- Keeps dust and wiping water out of a motor housing, between its flat aluminium end and a moulded plastic cover.
- Datum: the motor's axis, y up.
- The housing's end is 146 wide, with a flat top at y = 93 and corners of radius 8. Its sides run down to y = -15 and end in an arc of radius 73.
- Its opening is 122 wide, from a top at y = 70 to an arc of radius 61 centred at y = -19.
- The cover has a 3 mm wall round the same outline. It stands on four round feet, 7.5 across and 1.35 high, at (±68, 85) and (±68, -15), where M4 screws draw it down hard. Round each foot its wall is thickened inward, to 7.4 from the screw's axis, and this presses on the foam there.
- The cover comes off for service and goes back on the same seal.
- Up to 70 °C near the motor. 360 a year.

The feet set the gap at 1.35 mm whatever the fitter does with the screws. Closed-cell EPDM foam, 2 mm thick, is then squeezed by a third. That is enough to follow a moulded edge, yet it doesn't crush the foam, so it can be used again.

It is cut by laser from sheet, the opening first, while the sheet still holds the piece. No tool is needed for 360 a year.

The outside follows the housing. The opening keeps the housing's width but goes up to y = 80, which makes the band 12 wide at the sides and 13 at the top; at the bottom it is 8. All of these are well over the cover's 3 mm wall. Four notches, 8 wide and open to the outside, let the feet stand on bare metal; at the two side ones 3 mm of foam stay inside them.

CAD program (FreeCAD, mm):

```python
"""Cover gasket."""

import math

import FreeCAD as App
import Part
from FreeCAD import Vector

HOUSING_HALF, HOUSING_DROP = 73, 15  # the round underside is centred below the axis
RIM_TOP = 93
RIM_CORNER = 8
RECESS_HALF = 61
RECESS_DROP = 19
RECESS_CORNER = 12
COVER_SCREW_X, COVER_SCREW_TOP = 68, 85
COVER_SCREWS = [(side * COVER_SCREW_X, y) for side in (1, -1) for y in (COVER_SCREW_TOP, -HOUSING_DROP)]
GASKET_T = 2
GASKET_TOP = 80
COVER_FOOT_D = 7.5


def way(a, b, width):
    """A slot with round ends from a to b."""
    along = (b - a).normalize() * (width / 2)
    across = Vector(-along.y, along.x, 0)
    edges = [
        Part.LineSegment(a - across, b - across).toShape(),
        Part.Arc(b - across, b + along, b + across).toShape(),
        Part.LineSegment(b + across, a + across).toShape(),
        Part.Arc(a + across, a - along, a - across).toShape(),
    ]
    return Part.Face(Part.Wire(edges))


def u_outline(half, top, drop, corner):
    """The section of housing and cover: flat on top, round below."""
    x, y = half - corner, top - corner  # centre of the corner rounding
    d = corner * math.sqrt(0.5)
    edges = [
        Part.LineSegment(Vector(half, -drop, 0), Vector(half, y, 0)).toShape(),
        Part.Arc(Vector(half, y, 0), Vector(x + d, y + d, 0), Vector(x, top, 0)).toShape(),
        Part.LineSegment(Vector(x, top, 0), Vector(-x, top, 0)).toShape(),
        Part.Arc(Vector(-x, top, 0), Vector(-x - d, y + d, 0), Vector(-half, y, 0)).toShape(),
        Part.LineSegment(Vector(-half, y, 0), Vector(-half, -drop, 0)).toShape(),
        Part.Arc(Vector(-half, -drop, 0), Vector(0, -drop - half, 0), Vector(half, -drop, 0)).toShape(),
    ]
    return Part.Face(Part.Wire(edges))


thickness = Vector(0, 0, GASKET_T)
gasket = u_outline(HOUSING_HALF, RIM_TOP, HOUSING_DROP, RIM_CORNER).extrude(thickness)
gasket = gasket.cut(u_outline(RECESS_HALF, GASKET_TOP, RECESS_DROP, RECESS_CORNER).extrude(thickness))
for x, y in COVER_SCREWS:  # notches for the cover's feet
    notch = way(Vector(x, y, 0), Vector(2 * x, y, 0), COVER_FOOT_D + 0.5)
    gasket = gasket.cut(notch.extrude(thickness))

result = gasket.removeSplitter()
Part.show(result)
```
